Over the wheels of a rail cart, the box girder becomes shallower to make room for wheel and bearings. Design the side wall of that end.

Datum: the splice with the middle wall, at the underside of the top flange; x runs to the cart's end, y up.
- The middle wall is 10 mm thick and 537 mm high.
- An upright seat plate for the bearing housing has its back at x = 95.
- From there on, the bottom flange's upper face is at y = -342.
- The cart's end plate is at x = 905.
- An M20 nut on a 37 mm washer sits on that flange at x = 378. Its axis is only 10 mm from this wall's inner face, and a spanner must reach it.
- The housing pushes up with 87 kN at worst.
- 480 a year, welded indoors.

The outline follows the neighbours: 537 mm high for the first 95 mm, then 342 mm high to x = 905. S235, 10 mm thick, matches the wall it is butt-welded to. Laser cutting makes the step and the opening in one operation.

The nut decides the one extra feature. Its washer reaches 18.5 mm from the axis and the wall starts at 10, so the two would collide. A window 80 mm wide and 50 mm high, open at the lower edge and centred on x = 378, lets the washer sit flat and the spanner in. Its upper corners are rounded to 5 mm. Above it 292 mm of wall remain, and 87 kN over that section is 30 MPa.

CAD program (CadQuery, mm):

```python
"""End web. From the splice outward, and from the top down."""

import cadquery as cq

FLANGE_H = 20
WHEELBASE = 4600
DECK_L = 6000
DECK_H = 680
DECK_T = 12
RAIL_Z = FLANGE_H
AXLE_Y = WHEELBASE / 2
DECK_Z = RAIL_Z + DECK_H
UNDER_Z = DECK_Z - DECK_T
DECK_LIP = 10  # the deck stands proud of skirts and end plates
WEB_T = 10
TOP_T = 16
SOLE_T = 15
DEEP_Z, STEP_Z, STEP_Y = RAIL_Z + 100, RAIL_Z + 295, 2185  # underside between the wheels and over them; the step's face
END_T = 15
END_Y = DECK_L / 2 - DECK_LIP - END_T
WEB_TOP_Z = UNDER_Z - TOP_T
SPLICE_Y = 2070  # butt weld of the webs, behind the lifting gusset
WINDOW_W, WINDOW_H = 80, 50  # reaches the nut of the housing bolt
SEAT_T = 20
TOP_BOLT_AT = 148

WEB_H = WEB_TOP_Z - DEEP_Z - SOLE_T
END_WEB_H = WEB_TOP_Z - STEP_Z - SOLE_T
SEAT_BACK_Y = STEP_Y - SEAT_T
TOP_BOLT_Y = AXLE_Y + TOP_BOLT_AT

step, end = SEAT_BACK_Y - SPLICE_Y, END_Y - SPLICE_Y
sill = -END_WEB_H
window = (
    cq.Workplane("XY")
    .box(WINDOW_W, WINDOW_H, WEB_T, centered=(True, False, False))
    .edges("|Z and >Y")
    .fillet(5)
    .translate((TOP_BOLT_Y - SPLICE_Y, sill, 0))
)
web = (
    cq.Workplane("XY")
    .polyline([(0, 0), (0, -WEB_H), (step, -WEB_H), (step, sill), (end, sill), (end, 0)])
    .close()
    .extrude(WEB_T)
    .cut(window)
)

result = web
```
